On this bicycle the rider changes gear with a stick. The part turns in a round housing, pulls the gear cable and holds each of three gears.

From the pivot's axis: the pivot is 10 mm in diameter. Between its shoulder and the cover there are 3.8 mm, of which a wave washer takes 0.8. The housing is at least 49 mm inside. Its window lets a 9 mm wide arm swing 60 degrees. Opposite the arm's first position, 17.5 mm out, a sprung 6 mm ball presses on the underside. The cable's casing ends 23 mm out, 40 degrees from the arm's first position on the side away from the swing. The hub wants about 13 mm of cable in two similar steps.

A knob with a 9.75 x 3.75 mm pocket covers the arm from 68 to 92 mm. Hands push it with 40 N, 83 mm out, sometimes sideways. Damp; 20,000 a year.

The room under the cover leaves 3 mm, so the part is a flat plate: a 47 mm disc with a 9 mm arm that reaches 92 mm from the pivot.

Three 5.2 mm holes lie 30 degrees apart at the ball's radius. The 6 mm ball sinks 1.5 mm into them, half the plate's thickness, and between two holes it rides over a land of 3.9 mm. That rubbing calls for a hardened steel, so I take C45, quenched and tempered.

The cable's eye is 13 mm from the pivot, 120 degrees from the arm. Over the full swing its distance to the casing changes by 12.7 mm, in steps of 6.7 and 6.0 mm.

A sideways push is the arm's worst load: 40 N x 59.5 mm at the disc's edge, on 13.5 mm³, gives 176 MPa, which hardened C45 bears easily.

The plate is pierced and blanked, the three ball holes are drilled in a jig, and after hardening it is zinc-plated against damp.

The part in CadQuery (millimetres):

```python
"""Shifter lever."""

import math

import cadquery as cq


def polar(radius, angle):
    return (radius * math.cos(math.radians(angle)), radius * math.sin(math.radians(angle)))


SHIFT_STEP = 30
PIVOT_D = 10
LEVER_T = 3
LEVER_W = 9
LEVER_L = 92
LEVER_DISC = 47
DETENT_R = 17.5
DETENT_HOLE = 5.2
CABLE_EYE = polar(13, 120)
DETENT_SPOTS = [polar(DETENT_R, 180 + gear * SHIFT_STEP) for gear in range(3)]

arm = (
    cq.Workplane("XY")
    .box(LEVER_L, LEVER_W, LEVER_T, centered=(False, True, False))
    .edges("|Z and >X")
    .fillet(2)
)

# The two inside corners where the arm leaves the disc
roots = cq.selectors.BoxSelector(
    (LEVER_DISC / 2 - 1, -LEVER_W, 0), (LEVER_DISC / 2, LEVER_W, LEVER_T)
)

blank = (
    cq.Workplane("XY")
    .circle(LEVER_DISC / 2)
    .extrude(LEVER_T)
    .union(arm)
    .edges("|Z")
    .edges(roots)
    .fillet(1)
)

result = (
    blank
    .faces(">Z").workplane(origin=(0, 0, 0))
    .hole(PIVOT_D + 0.2)
    .faces(">Z").workplane(origin=(0, 0, 0))
    .pushPoints([CABLE_EYE])
    .hole(4)
    .faces(">Z").workplane(origin=(0, 0, 0))
    .pushPoints(DETENT_SPOTS)
    .hole(DETENT_HOLE)
)
```
